Two of these frames, one at each end of the cells, hold a drone's battery together; 6,000 a year. The 24 cells are 21.55 mm in diameter at most and 70 mm long. They stand in eight rows of three, on a 23 mm pitch both ways, and are bonded in. Datum: the plane of the cells' ends.

Copper strips, 10 mm wide and 0.4 mm thick, lie on that plane. They run over the cells' centres in both directions, and are laser-welded after the frame is on. An insulating sheet then covers the whole face and must not press on the welds. The pack's sleeve leaves 73 mm of width. In a hard landing the cells push with about 310 N in all. A failing cell must not set the frame alight.

Twenty-four bores and their thin walls come out of a mould in one shot. PC-ABS of grade V0 puts itself out within 10 s once a small test flame is taken away. A failing cell burns hotter and for longer, so the grade alone doesn't show that the frame won't catch fire. Before any battery is sold, one cell must be made to fail in a finished one, and the frame must not catch.

Each bore is 21.85 mm, which clears the largest cell by 0.3 mm for adhesive, and 10 mm deep. It widens by 0.75° toward its mouth, so the cores draw and the cells find their way in. Between neighbours 1.15 mm of wall remains at the bore's end. The corners between four cells would be thick lumps, so 8 mm cores hollow them out.

Square tabs, 12.5 mm wide, sit over those corners and stop the cells' rims. They leave channels 10.5 mm wide, which locate the 10 mm strips. The tabs are 1 mm thick, so the sheet lies 0.6 mm above the copper. Outside, the frame is 70.6 mm wide.

The part in CadQuery (millimetres):

```python
"""Cell holder."""

from math import radians, tan
import cadquery as cq

DRAFT = 1
SEAT_DRAFT = 0.5
CELL_D = 21.55
CELL_PITCH = 23
SERIES = 8
PARALLEL = 3
CELL_PLAY = 0.3
HOLDER_DEEP, HOLDER_RIM, HOLDER_LEAD, HOLDER_R, TAB_W, TAB_T = 10, 0.8, 0.3, 8, 12.5, 1
HOLDER_CORE_D, RIM_CORE_D, RIM_CORE_IN, CELL_DRAFT = 8, 4.4, 3.5, 0.75
HOLDER_W, HOLDER_L = PARALLEL * CELL_PITCH + 2 * HOLDER_RIM, SERIES * CELL_PITCH + 2 * HOLDER_RIM


def lean(length, angle=DRAFT):
    return length * tan(radians(angle))


def rounded(wide, long, radius):
    return cq.Sketch().rect(wide, long).vertices().fillet(radius)


def downward(z):
    """The plane at height z that faces down; its x is the piece's -x."""
    return cq.Plane(origin=(0, 0, z), xDir=(-1, 0, 0), normal=(0, 0, -1))


CELLS = [((i - 1) * CELL_PITCH, (row - (SERIES - 1) / 2) * CELL_PITCH) for row in range(SERIES) for i in range(PARALLEL)]

bore = (CELL_D + CELL_PLAY) / 2
mouth, inner_face = bore + lean(HOLDER_DEEP, CELL_DRAFT), cq.Plane.XY(origin=(0, 0, -HOLDER_DEEP))
pin = (
    cq.Workplane("XZ")
    .polyline([(0, 0), (mouth + HOLDER_LEAD, 0), (mouth, HOLDER_LEAD), (bore, HOLDER_DEEP), (0, HOLDER_DEEP)])
    .close()
    .revolve(360, (0, 0), (0, 1))
    .val()
)
pins = cq.Workplane(inner_face).pushPoints(CELLS).eachpoint(lambda loc: pin.moved(loc), useLocalCoordinates=True)

# the cells end at z = 0, under the tabs; the links lie between the tabs
plan = rounded(HOLDER_W, HOLDER_L, HOLDER_R)
holder = cq.Workplane(downward(0)).placeSketch(plan).extrude(HOLDER_DEEP, taper=SEAT_DRAFT).cut(pins)

for d, across, along in ((HOLDER_CORE_D, (CELL_PITCH, PARALLEL - 1), (CELL_PITCH, SERIES - 1)),
                         (RIM_CORE_D, (HOLDER_W - 2 * RIM_CORE_IN, 2), (CELL_PITCH, SERIES - 1)),
                         (RIM_CORE_D, (CELL_PITCH, PARALLEL - 1), (HOLDER_L - 2 * RIM_CORE_IN, 2))):  # cored out between the cells
    cores = (
        cq.Workplane(inner_face)
        .rarray(across[0], along[0], across[1], along[1])
        .circle(d / 2)
        .extrude(HOLDER_DEEP, taper=DRAFT)
    )
    holder = holder.cut(cores)

tabs = (
    cq.Workplane("XY")
    .rarray(CELL_PITCH, CELL_PITCH, PARALLEL + 1, SERIES + 1)
    .rect(TAB_W, TAB_W)
    .extrude(TAB_T)
    .intersect(cq.Workplane("XY").placeSketch(plan).extrude(TAB_T))
)

result = holder.union(tabs)
```
